An adjusting needle in an aluminium cylinder cover must not be screwed right out by its user. This part stops it. It is pushed from outside into a plain counterbore, 8.3 mm across and 1.8 deep, with a 6.5 mm hole in its floor. The needle's 6.4 mm collar comes up that hole and meets the part at the end of its travel, while the needle's 4.4 mm stub, with the key's socket in it, has to rise through the middle. It should bear about 0.5 N m on the key, and nothing may stand out of the counterbore. Volume is 40,000 a year.

With no groove in the counterbore, the ring must grip a plain wall. It is stamped from 0.3 mm spring steel with six teeth, each 2 wide and bent up by 30 degrees toward the outside. They span 8.6 mm when free, 0.15 more than the hole at each tip. They give way as the ring is pushed in, and dig into the aluminium when the collar pushes it back.

The hole of 4.8 lets the 4.4 stub through but catches the 6.4 collar. The ring stands about 0.7 high, well inside the 1.8 deep counterbore. A progressive die pierces, notches, bends and cuts it off in one pass. How much torque the barbs really hold depends on their bite, and has to be tested.

The model, in OpenSCAD:

```openscad
// Retaining ring.

$fn = 96;

RING_BORE = 8.3;
RING_D = RING_BORE + 0.3;
RING_ROOT_D = 6.2;
RING_HOLE = 4.8;
RING_THICK = 0.3;
RING_TEETH = 6;
RING_TOOTH = 2;
RING_BEND_AT = 3.15;
RING_BEND = 30;
RING_BEND_R = 4 * RING_THICK;

eps = 0.01;
bend_steps = 12;

// Arc of the bend, from the flat (a = 0) up to the tip (a = RING_BEND)
function bend_point(r, a) =
    [RING_BEND_AT + r * sin(a), RING_BEND_R + RING_THICK - r * cos(a)];

module tooth_profile() {
    outside = [for (i = [0:bend_steps])
        bend_point(RING_BEND_R + RING_THICK, RING_BEND * i / bend_steps)];
    inside = [for (i = [bend_steps:-1:0])
        bend_point(RING_BEND_R, RING_BEND * i / bend_steps)];
    bend_end = outside[bend_steps];
    tip_length = (RING_D / 2 - bend_end[0]) / cos(RING_BEND);
    tip = bend_end + tip_length * [cos(RING_BEND), sin(RING_BEND)];
    edge = tip + RING_THICK * [-sin(RING_BEND), cos(RING_BEND)];

    polygon(concat(
        [[RING_HOLE / 2, 0]],
        outside,
        [tip, edge],
        inside,
        [[RING_HOLE / 2, RING_THICK]]
    ));
}

module tooth() {
    intersection() {
        rotate([90, 0, 0])
            linear_extrude(height = RING_TOOTH, center = true)
                tooth_profile();
        cylinder(d = RING_D, h = RING_D, center = true);
    }
}

module ring() {
    difference() {
        union() {
            cylinder(d = RING_ROOT_D, h = RING_THICK);
            for (i = [0:RING_TEETH - 1])
                rotate([0, 0, i * 360 / RING_TEETH])
                    tooth();
        }
        translate([0, 0, -eps])
            cylinder(d = RING_HOLE, h = RING_THICK + 2 * eps);
    }
}

ring();
```
